This is the inner front wall of a bedside drawer, hidden behind a painted face 18 mm thick, and it must pass a 150 N tug on the handle into the drawer's sides. The sides are 120 mm high, with seats for this wall 385.8 mm apart, and a 6 mm plywood floor lies 10 mm above the lower edge and reaches 5 mm into the wall. An M4 handle screw passes through the centre, and four 4 mm screws hold the face at 144 mm to each side and 24 mm above and below centre, all with 12 mm heads or washers inside; the face must be able to shift 1.5 mm in any direction before they are tightened. We need 4,000 a year.

The tug bends this wall between the sides. In 15 mm plywood, 150 N at the centre gives under 4 MPa, even without help from the face.

The wall fits between the sides, on two 6 mm dowels at each end. They lie across the pull, so a tug shears them, at about 38 N each, and cannot draw them out of their holes. The holes are 20 mm deep, 32 mm above and below the middle.

All five screw holes are 7 mm. A 4 mm screw can then move 1.5 mm each way, which lets the face be centred in its opening, and the 12 mm heads still cover the holes.

A groove 6 mm deep and 6.7 high takes the floor, with room for plywood that runs thick. The top inside edge, where hands reach in, is eased to 1.5 mm.

CAD program (CadQuery, mm):

```python
"""Drawer front."""

import cadquery as cq

WIDTH = 500
EASE = 1.5
STILE_T = 30
BOARD_T, PLY_T = 15, 6  # shelf, bottom and drawer walls; back and drawer bottoms
PLY_PLAY = 0.7  # room for plywood that runs over its nominal thickness
FLOAT_D = 7  # oversize holes in the inner front let the face shift 1.5 each way, to even its gaps
BOX_H, FLOOR_UP, FLOOR_IN = 120, 10, 6
SIDE_WEB = 14  # left by the rebates in a side, so that the box's width is the same from any sheet
SLIDE_T = 13.1  # the middle of the 12.7 to 13.5 side space that the slide takes up
DOWEL_D = 6
DOWEL_OUT = 20
BOX_DOWELS = (-32, 32)
FACE_SCREWS = [(y, z) for y in (-144, 144) for z in (-24, 24)]
INNER_W = WIDTH - 2 * STILE_T
BOX_W = INNER_W - 2 * SLIDE_T
END_W = BOX_W - 2 * SIDE_WEB
FLOOR_Z = FLOOR_UP - BOX_H / 2

floor_groove = (
    cq.Workplane("XY", origin=(BOARD_T - FLOOR_IN, 0, FLOOR_Z))
    .box(FLOOR_IN, END_W, PLY_T + PLY_PLAY, centered=(False, True, False))
)

end_dowels = (
    cq.Workplane("XZ", origin=(BOARD_T / 2, END_W / 2, 0))
    .pushPoints([(0, z) for z in BOX_DOWELS])
    .circle(DOWEL_D / 2)
    .extrude(DOWEL_OUT)
)

float_holes = (
    cq.Workplane("YZ")
    .pushPoints([(0, 0), *FACE_SCREWS])
    .circle(FLOAT_D / 2)
    .extrude(BOARD_T)
)

wall = (
    cq.Workplane("XY")
    .box(BOARD_T, END_W, BOX_H, centered=(False, True, True))
    .edges(">Z and >X")
    .fillet(EASE)
    .cut(floor_groove)
    .cut(end_dowels)
    .cut(end_dowels.mirror("XZ"))
    .cut(float_holes)
)

result = wall
```
